This hood covers the feedback electronics on top of a servo motor, shields them and keeps oil mist out. 20,000 a year.

Datum: swivel axis and foot face, z up, socket towards -x. The base's top is at z = 10.2, 30 mm wide from x = -55.8 to 8, then 16.6 mm wide to 18.8. A 2 mm high rim rises round both its ends. A seal lies 1.45 to 2.35 mm inside the sealed room's outline, x = -50.2 to 13.4. M2 x 8 screws come from below at (-52, ±11.6), heads seated at z = 6.3, and at (15.5, 0), seated at 8.7.

The board is 23.2 mm wide, underside at z = 20.6; its jack reaches z = 35.7. A socket shroud 23.4 mm square sits on the front at x = -50.2, centred at z = 29.2, with a 19.25 mm square spigot. Screws at (11.3, ±11.3), heads 5.5 mm across, must lift out past the hood.

Zinc die casting gives a thin, tight, shielding wall with fine detail, and little machining beyond three threads.

The shroud sets the height: it reaches z = 40.9, so the top is at 43.5. Behind it the front has a flat upright seat, although the other outer walls lean by at least 1.8° for the die, and the inner ones by 1°. A slide forms the 19.4 mm window. The walls are 2.4 mm at the rim, enough to cover the seal, and about 2 mm near the top.

All three screws stay outside the sealed room. Two enter a low ledge in front, which is scooped out to make room for the plug. The third enters the solid nose, which two cores lighten. The threads are blind, with 1 mm to spare beyond the screws' tips.

Beside the nose the plan steps in with a 3 mm radius. This leaves a flute on each side, through which the foot's screws come out. Rebates at both ends take the base's rim.

The part in FreeCAD (millimetres):

```python
"""Module hood."""

import math
import FreeCAD as App
import Part
from FreeCAD import Vector

PITCH = {2: 0.4, 3: 0.5, 4: 0.7, 5: 0.8, 6: 1, 10: 1}
DRILL_POINT = 140
HOOD_HALF, HOOD_FRONT, HOOD_BACK, LEDGE_END, NOSE_HALF, NOSE_END, NOSE_TOP = 15, -50.2, 8, -55.8, 8.3, 18.8, 14
FLUTE_R = 3
BASE_TOP = 10.2
BASE_RIM_TOP = 12.2
LEDGE_TOP = 17.5
HOOD_TOP = 43.5
HOOD_DRAFT, HOOD_CORE_DRAFT, HOOD_WALL, BASE_RIM = 1.8, 1, 2.4, 1.2
HOOD_SCREWS = [(-52, -11.6, 6.3), (-52, 11.6, 6.3), (15.5, 0, 8.7)]          # with the height of each head's seat
SEAL_END, NOSE_CORE = 13.4, (15, 4.2, 3.2, 12)      # the sealed room ends short of the nose screw; a core's place, diameter and depth
HOOD_SCREW_L = 8
THREAD_SPARE = 1
PANEL = (-35, -0.5, 10, 0.4)   # the sunk panel on the hood
SOCKET_H = 29.2
SHROUD_W = 23.4
WINDOW_W = 19.4
WINDOW_R = 4


def blends(corners, z):
    """For each corner (x, y) or (x, y, radius) of a closed outline: where its arc starts, its middle and its end."""
    for before, corner, after in zip(corners[-1:] + corners[:-1], corners, corners[1:] + corners[:1]):
        at, radius = Vector(corner[0], corner[1], z), corner[2] if len(corner) > 2 else 0
        if not radius:
            yield at, None, at
            continue
        back = (Vector(before[0], before[1], z) - at).normalize()
        on = (Vector(after[0], after[1], z) - at).normalize()
        half, inward = back.getAngle(on) / 2, (back + on).normalize()
        centre = at + inward * (radius / math.sin(half))
        yield at + back * (radius / math.tan(half)), centre - inward * radius, at + on * (radius / math.tan(half))


def shape(corners, z=0):
    """A closed wire at height z through corners (x, y) or (x, y, radius)."""
    arcs = list(blends(corners, z))
    edges = []
    for (start, middle, end), following in zip(arcs, arcs[1:] + arcs[:1]):
        if middle is not None:
            edges.append(Part.Arc(start, middle, end).toShape())
        if (following[0] - end).Length > 0.0001:
            edges.append(Part.LineSegment(end, following[0]).toShape())
    return Part.Wire(edges)


def shrunk(corners, by):
    """The corners of a counterclockwise outline, moved inward with their arcs kept concentric."""
    moved = []
    for before, corner, after in zip(corners[-1:] + corners[:-1], corners, corners[1:] + corners[:1]):
        at = Vector(corner[0], corner[1], 0)
        come = (at - Vector(before[0], before[1], 0)).normalize()
        go = (Vector(after[0], after[1], 0) - at).normalize()
        left = Vector(-come.y - go.y, come.x + go.x, 0)
        at = at + left * (by / (1 + come.dot(go)))
        radius = corner[2] if len(corner) > 2 else 0
        if radius:
            radius += -by if come.cross(go).z > 0 else by
        moved.append((at.x, at.y, radius))
    return moved


def drafted(corners, start, end, draft):
    """A prism along z that narrows from start to end."""
    by = abs(end - start) * math.tan(math.radians(draft))
    return Part.makeLoft([shape(corners, start), shape(shrunk(corners, by), end)], True, True)


def rounded(wide, high, radius, y=0):
    """The corners of a rounded rectangle, centred at (0, y)."""
    return [(i * wide / 2, y + j * high / 2, radius) for i, j in ((-1, -1), (1, -1), (1, 1), (-1, 1))]


def tap_drill(size):
    return size - PITCH[size]


def drill_depth(size, thread_l):
    return thread_l + 3 * PITCH[size]


def tapped(size, thread_l):
    """A blind tapped hole from z = 0 up, with the drill's point."""
    core, deep = tap_drill(size) / 2, drill_depth(size, thread_l)
    point = core / math.tan(math.radians(DRILL_POINT / 2))
    profile = [(0, 0), (size / 2, 0), (size / 2, thread_l), (core, thread_l), (core, deep), (0, deep + point), (0, 0)]
    face = Part.Face(Part.makePolygon([Vector(r, 0, z) for r, z in profile]))
    return face.revolve(Vector(0, 0, 0), Vector(0, 0, 1), 360)


def module_plan(inset=0, front=HOOD_FRONT, nose=NOSE_END):
    """The module from above: a long box with a narrower nose beyond the swivel."""
    half, narrow, back, tip = HOOD_HALF - inset, NOSE_HALF - inset, HOOD_BACK - inset, nose - inset
    corner = max(1.6 - inset, 0.8)
    side = [(front + inset, half, corner), (back, half, corner), (back, narrow, FLUTE_R), (tip - 0.8, narrow, max(2.6 - inset, 1))]
    return [(x, -y, radius) for x, y, radius in side] + [(tip + 0.3, 0, 20)] + side[::-1]


def module_ends(play, height):
    """The two ends, at which the base's rim rises round the hood."""
    side = 3 * -LEDGE_END
    ends = Part.makeBox(side, side, height - BASE_TOP, Vector(-side / 2, -side / 2, BASE_TOP))
    middle = Part.makeBox(HOOD_BACK + 4 - HOOD_FRONT - 2 * play, 4 * -LEDGE_END, height,
                          Vector(HOOD_FRONT + play, 2 * LEDGE_END, BASE_TOP))
    inside = drafted(module_plan(BASE_RIM + play - 0.1, LEDGE_END), height, BASE_TOP, 2)
    return ends.cut(middle).cut(inside)


def hood_body(wall):
    """The hood's outside, or with a wall the room in it: the sides lean in, and the nose falls back in a curve."""
    top = HOOD_TOP - (1.8 if wall else 0)
    sections = []
    for share, fall in ((0, 0), (0.5, 0.2), (1, 1)):
        height = BASE_TOP + share * (top - BASE_TOP)
        lean = (height - BASE_TOP) * math.tan(math.radians(HOOD_CORE_DRAFT if wall else HOOD_DRAFT))
        nose = SEAL_END if wall else NOSE_END + fall * (NOSE_TOP + 1 - NOSE_END)
        sections.append(shape(module_plan(wall + lean, nose=nose), height))
    return Part.makeLoft(sections, True, False, False, 8)


def on_socket(x):
    """A placement across the data socket, looking out of it."""
    return App.Placement(Vector(x, 0, SOCKET_H), App.Rotation(Vector(0, -1, 0), Vector(0, 0, 1), Vector(-1, 0, 0), "ZXY"))


def shroud_seat():
    """A flat face for the shroud, on the hood's leaning front."""
    seat = Part.Face(shape(rounded(SHROUD_W + 1.4, SHROUD_W + 5.4, 2, -2))).extrude(Vector(0, 0, -2))
    return seat.transformed(on_socket(HOOD_FRONT).toMatrix())


def hood_window():
    """The socket's window, formed by a slide."""
    window = drafted(rounded(WINDOW_W, WINDOW_W, WINDOW_R), 0, -4.5, 1.5)
    return window.transformed(on_socket(HOOD_FRONT).toMatrix())


def hood_rebates():
    """Room for the base's rim at both ends of the hood."""
    return module_ends(0.15, BASE_RIM_TOP + 0.2)


def module_hood_casting():
    start, end, wide, deep = PANEL
    outside = hood_body(0)
    outside = outside.makeFillet(0.7, [e for e in outside.Edges if e.CenterOfMass.z > HOOD_TOP - 0.01])

    plan = module_plan(front=LEDGE_END)
    ledge = [plan[0], (HOOD_FRONT + 2, -HOOD_HALF), (HOOD_FRONT + 2, HOOD_HALF), plan[-1]]
    hood = outside.fuse(drafted(ledge, BASE_TOP, LEDGE_TOP, HOOD_DRAFT)).removeSplitter()
    hood = hood.fuse(shroud_seat()).removeSplitter()
    scoop = Part.makeCone(33.8 / 2, 33.8 / 2 - 8 * math.tan(math.radians(3)), 8,
                          Vector(HOOD_FRONT - 8, 0, SOCKET_H + 3), Vector(1, 0, 0))
    hood = hood.cut(scoop)      # the ledge is scooped out for the plug
    hood = hood.cut(hood_body(HOOD_WALL))
    x, y, core, core_l = NOSE_CORE
    for side in (-1, 1):
        hood = hood.cut(Part.makeCone(core / 2, core / 2 - core_l * math.tan(math.radians(2)), core_l,
                                      Vector(x, side * y, BASE_TOP)))
    hood = hood.cut(hood_rebates())
    hood = hood.cut(hood_window())
    panel = [(start, -wide / 2), (end, -wide / 2), (end, wide / 2), (start, wide / 2)]
    return hood.cut(drafted(panel, HOOD_TOP, HOOD_TOP - deep, 15))


def hood_thread(head):
    """The length of thread above a hood screw whose head sits at that height."""
    return head + HOOD_SCREW_L - BASE_TOP + THREAD_SPARE


hood = module_hood_casting()
for x, y, head in HOOD_SCREWS:
    hood = hood.cut(tapped(2, hood_thread(head)).translated(Vector(x, y, BASE_TOP)))

result = hood.removeSplitter()
Part.show(result)
```
